A sheet rack has two swing doors of about 230 kg each, and when they shut, something has to stop them in line with the frame. The datum is the front face of the frame's bottom beam, a steel tube 120 mm high that stands 10 mm above the floor. A shut door's back lies 250 mm in front of it. The part meets the door's edge post, which is 100 mm wide and starts 50 mm above the floor. The doors are pushed by hand, at up to 0.3 m/s at the edge. Each rack needs one for each door, so 120 a year.

Taking the door as a bar about its hinge, the blow is ½ x 230 / 3 x 0.3² = 3.5 J, so almost any steel section would do. What matters is the length, which sets where the door stops, and a face broad enough not to dent a hollow post.

A piece of 60 x 60 x 3 mm square tube in S235 meets both. It is sawn square to 250 mm and welded to the beam by one end; the other end is the stop. Its four walls spread the contact over a 59 mm square, and the 60 mm tube fits inside the post's 100 mm width and the beam's 120 mm height.

There are no holes and no machining. But the stop end juts out at ankle height whenever the doors are open, and a saw leaves it sharp. Its edges are therefore broken by 0.5 mm with a file, inside and out, before the piece is welded on. The beam end stays as sawn. A saw stop keeps the lengths alike, so that both doors shut in one plane.

The part in CadQuery (millimetres):

```python
"""Door stop, drawn upright: Z runs level in the rack, from the door at z = 0 to the beam's front face at z = 250."""

import cadquery as cq

EDGE = 0.5  # chamfer of turned edges, and of cut edges that a hand meets
JOIST_W = 60
TIE_W, TIE_H, TIE_WALL = 60, 60, 3
BEAM_Y = 170
DOOR_BACK = -110


def box_tube(w, h, wall, length):
    """EN 10219 hollow section."""
    outside = cq.Workplane("XY").rect(w, h).extrude(length).edges("|Z").fillet(2 * wall)
    inside = cq.Workplane("XY").rect(w - 2 * wall, h - 2 * wall).extrude(length).edges("|Z").fillet(wall)
    return outside.cut(inside)


result = (
    box_tube(TIE_W, TIE_H, TIE_WALL, BEAM_Y - JOIST_W / 2 - DOOR_BACK)
    .faces("<Z").edges().chamfer(EDGE)  # the free end, at ankle height; the other is welded
)
```
